The left and right wing spars of a small aircraft are carbon tubes with a 10.1 mm bore that start 3 mm either side of the centreline, each rising outward by 0.75°. One piece has to join them inside those bores and carry the wing's bending across the gap, where a 4 g pull-up puts 50 N on each side, 350 mm out. It is glued in for good, weight counts, and the yearly number is 200.

Between the tubes this piece carries all the bending: 50 x 350 = 17,500 N mm. The bore limits it to 10 mm, which leaves 0.05 mm all round for glue, so its strength comes down to the material.

A solid 10 mm bar has a section modulus of 98 mm3, which makes 178 MPa. 7075-T6 aluminium yields near 480 and leaves a factor of about 2.7. Steel would be stronger than needed and weigh about 98 g in place of 35.

A straight bar would bind in tubes that meet at an angle, so it is bent 1.5° in the middle. At a 100 mm radius the bend is only 2.6 mm long and stays within the 6 mm gap, which keeps both legs straight in their bores.

Each leg is 80 mm, so 77 mm of it sits in the tube and spreads the load along the carbon. The ends are chamfered 0.5 mm so that they don't scrape the bore or wipe off the glue.

CAD program (CadQuery, mm):

```python
"""Wing joiner."""

import math
import cadquery as cq

DIHEDRAL = 0.75
JOINER_D, JOINER_HALF, JOINER_R, JOINER_LEAD = 10, 80, 100, 0.5

turn = math.radians(DIHEDRAL)
end_y, end_z = JOINER_HALF * math.cos(turn), JOINER_HALF * math.sin(turn)
# the bend in the middle, tangent to both legs
bend_y = JOINER_R * math.sin(turn)
bend_z = bend_y * math.tan(turn)
mid_z = JOINER_R / math.cos(turn) - JOINER_R

path = (
    cq.Workplane("YZ")
    .moveTo(-end_y, end_z)
    .lineTo(-bend_y, bend_z)
    .threePointArc((0, mid_z), (bend_y, bend_z))
    .lineTo(end_y, end_z)
    .wire()
)

joiner = (
    cq.Workplane(
        cq.Plane(
            origin=(0, -end_y, end_z),
            xDir=(1, 0, 0),
            normal=(0, math.cos(turn), -math.sin(turn)),
        )
    )
    .circle(JOINER_D / 2)
    .sweep(path)
    .faces("%PLANE")
    .edges()
    .chamfer(JOINER_LEAD)
)

result = joiner
```
